- Lid of the small upright box that holds the pump electronics on a spray drone's tank.
- Datum: middle of the box, x across, y up; the lid faces to the rear.
- Box: 92 x 68 mm at its back, corner radius 4, tapering to 91.5 x 67.5 mm at the rim. The rim is 2 mm wide, with a solid EPDM gasket on it that is squeezed from 1.2 to 1 mm. Posts at (±42, ±30) have 2.35 mm pilot holes.
- Four cables leave through a rubber seal in the box's lower wall at x = ±7 and ±21, 10 to 12 mm in front of the lid's seat, and hang down.
- Water jets from any side (IP56), chemical mist, sun.
- Opened for repairs only.
- 5,000 a year.

A flat lid would close the box, but jets from behind would still hit the cable seal just below its edge. So the lid gets a skirt.

I mould it in PC-ABS, which stays flat and tough. The plate is 2.5 mm thick and 0.25 mm smaller all round than the box's back, so it ends flush with the tapered rim. A panel, 60 mm wide and 3.2 mm thick, stiffens its middle. That panel runs on below the plate: 6.25 mm at full width, which covers all four cables, and a further 6 mm at 36 mm width.

Four 3.2 mm holes take 2.9 mm tapping screws into the posts. They sit in the thinner border, outside the panel, so the screw heads have a flat seat close to the rim. All faces can be drawn straight from a two-part mould without slides.

The lid can't hold a solid gasket shut between the screws. Squeezed by a sixth, rubber of 3 MPa pushes back with 0.5 MPa, which is 1 N per mm along the 2 mm rim. On the upper edge alone that would bow the lid (about 200 mm⁴, 2,300 MPa) by 1.4 mm over the 84 mm between screws, and the squeeze is only 0.2 mm. So a gasket would go slack in the middle and let jets in. Instead, I bed the lid in a 3 mm bead of neutral alkoxy silicone on the rim, the cable seal's edge and the post tops, where it rings each pilot hole. The lid is screwed down while the bead is wet. The bead seals without squeeze, and cutting it and laying a new one is no burden on a lid that is opened for repairs only. I ask the box's designer to leave out the gasket, and the cable seal's designer to change the seal from EPDM to silicone rubber, since the bead doesn't stick reliably to EPDM. The model shows only the lid, without the bead or the cable seal.

CAD program (CadQuery, mm):

```python
"""Spray box lid."""

import cadquery as cq

DRAFT = 1.0
BOX_HALF = (46, 34)
BOX_POSTS = (42, 30)

# bedded in silicone on the box's rim, without a gasket
plate = (
    cq.Workplane("XY")
    .box(2 * (BOX_HALF[0] - 0.25), 2 * (BOX_HALF[1] - 0.25), 2.5, centered=(True, True, False))
    .edges("|Z")
    .fillet(4 - 0.25)
)

# its skirt shields the leads
panel_outline = (
    cq.Sketch()
    .push([(0, -8)])
    .rect(60, 64)
    .reset()
    .vertices("<Y")
    .fillet(2)
    .reset()
    .vertices(">Y")
    .fillet(4)
    .reset()
)
skirt_outline = cq.Sketch().push([(0, -38)]).rect(36, 16).reset().vertices().fillet(2).reset()
panel = cq.Workplane("XY").placeSketch(panel_outline).extrude(3.2, taper=DRAFT)
skirt = cq.Workplane("XY").placeSketch(skirt_outline).extrude(3.2, taper=DRAFT)

posts = (
    cq.Workplane("XY")
    .rarray(2 * BOX_POSTS[0], 2 * BOX_POSTS[1], 2, 2)
    .circle(3.2 / 2)
    .extrude(3)
)

result = plate.union(panel.union(skirt)).cut(posts)
```
